This plate carries a small three-wheeled robot and a 0.2 kg load. Its underside is the datum: x from the centre line, y rearward from the front axle.

- The front wheel, 80 mm across and 18 wide, stands through it on the centre line, its axle 6 mm below.
- Two axle blocks, 15 x 32 mm, sit under it at x = ±19. Straps of 2.5 x 0.9 mm hold them at x = ±15 and ±23, y = ±12.5.
- Straps also pass at y = 190 (inner faces at x = ±43.2 and ±65.4), y = 173 (±47.3 and ±64.7), and x = ±43.5, y = 202 and 212.
- Two M2 bolts: x = ±24.5, y = 114.
- The rear tyres' inner faces are at x = ±75.5. The motor carrier ends at y = 226.

The rear axle is at y = 205. A hand presses 50 N at mid-wheelbase; sag 2 mm at most. Indoor use, 450 g for the whole robot, 100 a year.

The sag limit and the weight point to plywood. At 5 mm thick, 137 mm wide and 8 GPa along the face grain, 50 N over 205 mm bends it about 0.9 mm, counting the slot and the narrower nose; 3 mm sheet would bend about 4 mm. The face grain must run fore and aft: across it, a three-ply sheet can have as little as 1 GPa, and would bend about 7 mm. A laser cuts the outline and strap holes without tooling, and the two 2.4 mm bolt holes are drilled.

The wheel's slot is 24 mm wide, for 3 mm on each side, and ends just over 4 mm behind the tyre. It is open at the nose, so the wheel reaches past the plate and touches a wall first. Strap holes are 3.6 mm, which passes a 2.5 mm strap. The outer legs at the motors lie in notches in the edge, since a hole there would break out or leave under 1 mm of wood. The straight flanks at x = ±68.5 leave 7 mm to the rear tyres. Ahead of y = 140 they curve in to the nose in three arcs. The tail ends flush with the carrier, with 10 mm corners.

The part in CadQuery (millimetres):

```python
"""Deck."""

from math import cos, radians, sin, sqrt
import cadquery as cq

DECK_T, DECK_W, WAIST_Y = 5, 137, 140
NOSE_ARCS = ((400, 15), (150, 22), (50, 38))
TAIL_Y = 226
TAIL_R = 10
SLOT_W = 24
SLOT_END, SLOT_R = 44, 3
BOLT_X, BOLT_Y, M2_CLEAR = 24.5, 114, 2.4
STRAP_W = 2.5
TIE_HOLE = 3.6
TIE_SEAT = sqrt(TIE_HOLE**2 - STRAP_W**2) / 2  # from a hole's centre to the strap that is drawn against its wall
TIE_ROW = 12.5  # ahead of and behind the front axle
FRONT_TIE_SPAN = 8
REAR_TIE_Y = 190
BARREL_TIE_Y = 173
WING_TIE_X, WING_TIE_Y, WING_TIE_SPAN = 43.5, 207, 10  # fore and aft, through the motor carrier
FRONT_BLOCK_X = 19
MOTOR_X = 56  # middle of a gearbox
GEARBOX_W = 18.8
COLLAR_W = 17.4
CHEEK_T = 3.4
CHEEK_X = MOTOR_X - GEARBOX_W / 2
REAR_TIE_LEGS = (CHEEK_X - CHEEK_T, MOTOR_X + GEARBOX_W / 2)
BARREL_TIE_LEGS = (MOTOR_X - COLLAR_W / 2, MOTOR_X + COLLAR_W / 2)
SIDES = (-1, 1)

plan = cq.Workplane("XY").moveTo(DECK_W / 2, TAIL_Y).lineTo(DECK_W / 2, WAIST_Y)
heading = 0  # degrees turned inward from straight ahead
for radius, sweep in NOSE_ARCS:
    a, b = radians(heading), radians(heading + sweep)
    plan = plan.tangentArcPoint((radius * (cos(b) - cos(a)), radius * (sin(a) - sin(b))))
    heading += sweep

deck = (
    plan.hLineTo(0)
    .vLineTo(TAIL_Y)
    .close()
    .extrude(DECK_T)
    .mirror("YZ", union=True)
    .edges("|Z and >Y")
    .fillet(TAIL_R)
)

slot = cq.Workplane("XY").rect(SLOT_W, 2 * SLOT_END).extrude(DECK_T).edges("|Z").fillet(SLOT_R)
deck = deck.cut(slot)

tie_holes = [
    (side * FRONT_BLOCK_X + dx, y)
    for side in SIDES
    for dx in (-FRONT_TIE_SPAN / 2, FRONT_TIE_SPAN / 2)
    for y in (-TIE_ROW, TIE_ROW)
]
for side in SIDES:
    tie_holes += [
        (side * (REAR_TIE_LEGS[0] - TIE_SEAT), REAR_TIE_Y),
        (side * (BARREL_TIE_LEGS[0] - TIE_SEAT), BARREL_TIE_Y),
        (side * WING_TIE_X, WING_TIE_Y - WING_TIE_SPAN / 2),
        (side * WING_TIE_X, WING_TIE_Y + WING_TIE_SPAN / 2),
    ]
deck = deck.faces(">Z").workplane(origin=(0, 0, 0)).pushPoints(tie_holes).hole(TIE_HOLE)

# The ties round a gearmotor go through a hole inboard and lie in a notch outboard
for (inner, outer), y in ((REAR_TIE_LEGS, REAR_TIE_Y), (BARREL_TIE_LEGS, BARREL_TIE_Y)):
    notches = (
        cq.Workplane("XY")
        .pushPoints([(side * DECK_W / 2, y) for side in SIDES])
        .slot2D(DECK_W - 2 * (outer + TIE_SEAT) + TIE_HOLE, TIE_HOLE)
        .extrude(DECK_T)
    )
    deck = deck.cut(notches)

deck = (
    deck.faces(">Z")
    .workplane(origin=(0, 0, 0))
    .pushPoints([(side * BOLT_X, BOLT_Y) for side in SIDES])
    .hole(M2_CLEAR)
)

result = deck
```
